- Holds the main breaker of a battery control box behind its window in the front panel.
- Datum: x from the breaker's middle, y from the panel's back, z from the case's underside.
- It stands on the case's sheet steel floor, whose top is at z = 1.5.
- The breaker clips to an upright 35 mm DIN rail, 100 long. The rail's back lies at y = 74.5, its middle at z = 89; its M4 screws sit at z = 51.5 and 126.5.
- Room: the panel's folded edge reaches y = 12, a raised deck starts at y = 88, the lid's underside is at z = 148.8. The breaker's lowest part is at z = 21.5.
- A 9 mm power lead crosses behind the rail at z = 116 and must be tied at x = -26.
- The handle is thrown sideways with about 40 N, some 95 mm ahead of the rail's back.
- Dry plant room. 3,000 a year.

The breaker needs a firm back at a fixed distance from its window, and the floor is the only place to stand on. One angle of DC01 steel does it. At 3,000 a year it is laser cut and folded, without a die.

The foot points forward, under the breaker, and is 62 mm long. Turned backward it would pass under the raised deck, which starts 10 mm behind the upright and would keep the spot welder off all but that strip of the foot.

The sheet is 3.42 mm thick, so the rail's two M4 screws get 3.42 / 0.7 = 4.9 turns in plain tapped holes, with no nuts to hold behind. It is also stiff: throwing the handle twists the upright with 40 N × 95 mm = 3.8 N m, which gives 3 × 3,800 / (90 × 3.42²) = 11 MPa.

The upright ends level with the rail at 139 mm and backs its whole length. Two 8 × 3.5 mm slots beside the rail take the power lead's cable tie. The foot is spot welded to the floor before the case is coated.

The model, in build123d:

```python
"""Breaker bracket."""

from build123d import *

MEDIUM = 1.52
BREAKER_Z = 89
BREAKER_POLE = 27
DIN_H = 7.5
DIN_Y, DIN_L, DIN_SCREW_PITCH = 67, 100, 75
TIE_SLOT, TIE_SLOT_PITCH = (3.5, 8), 9
BRACKET_T, BRACKET_W, BRACKET_FOOT, BRACKET_TIE_X = 3.42, 90, 62, -26


def front(y):
    """The plane at y that faces the viewer; its axes are x and z."""
    return Plane.XZ.offset(-y)


def folded(points, t, r=None):
    """The section of a sheet: one face follows the points, the metal lies to their left, bends have the inside radius r."""
    path = [Vector(*p) for p in points]
    ways = [(b - a).normalized() for a, b in zip(path, path[1:])]
    lefts = [Vector(-w.Y, w.X) for w in ways]
    other = [p + (a + b) * (t / (1 + a.dot(b))) for p, a, b in zip(path, [lefts[0], *lefts], [*lefts, lefts[-1]])]
    with BuildSketch() as section:
        Polygon(*path, *other[::-1], align=None)
        for k in range(1, len(path) - 1):
            outside, inside = (path[k], other[k]) if ways[k - 1].cross(ways[k]).Z > 0 else (other[k], path[k])
            fillet(section.vertices().sort_by_distance(inside)[0], r or t)
            fillet(section.vertices().sort_by_distance(outside)[0], (r or t) + t)
    return section.sketch


def span(size, middle=0):
    return middle - size / 2, middle + size / 2


def bosses(plane, points, d, height, mode=Mode.ADD, taper=0):
    """Round bosses that stand on a plane."""
    with BuildSketch(plane) as circles:
        with Locations(*points):
            Circle(d / 2)
    extrude(circles.sketch, height, taper=taper, mode=mode)


def holes(plane, points, d, depth):
    bosses(plane, points, d, depth, Mode.SUBTRACT)


def pads(plane, points, size, height, r=0, mode=Mode.ADD, taper=0):
    """Rectangular pads that stand on a plane."""
    with BuildSketch(plane) as outlines:
        with Locations(*points):
            RectangleRounded(*size, r) if r else Rectangle(*size)
    extrude(outlines.sketch, height, taper=taper, mode=mode)


def windows(plane, points, size, depth, r=0, play=0, taper=0):
    pads(plane, points, (size[0] + play, size[1] + play), depth, r, Mode.SUBTRACT, taper)


back = DIN_Y + DIN_H + BRACKET_T
with BuildPart() as piece:
    extrude(Plane.YZ * folded([(back - BRACKET_FOOT, MEDIUM), (back, MEDIUM), (back, BREAKER_Z + DIN_L / 2)], BRACKET_T), BRACKET_W / 2, both=True)
    fillet(piece.edges().filter_by(Axis.Y).group_by(Axis.Z)[-1] + piece.edges().filter_by(Axis.Z).group_by(Axis.Y)[0], 4)
    holes(front(back), [(0, z) for z in span(DIN_SCREW_PITCH, BREAKER_Z)], 4, BRACKET_T)
    slots = [(BRACKET_TIE_X, z) for z in span(TIE_SLOT_PITCH, BREAKER_Z + BREAKER_POLE)]
    windows(front(back), slots, TIE_SLOT[::-1], BRACKET_T, r=1)

result = piece.part
```
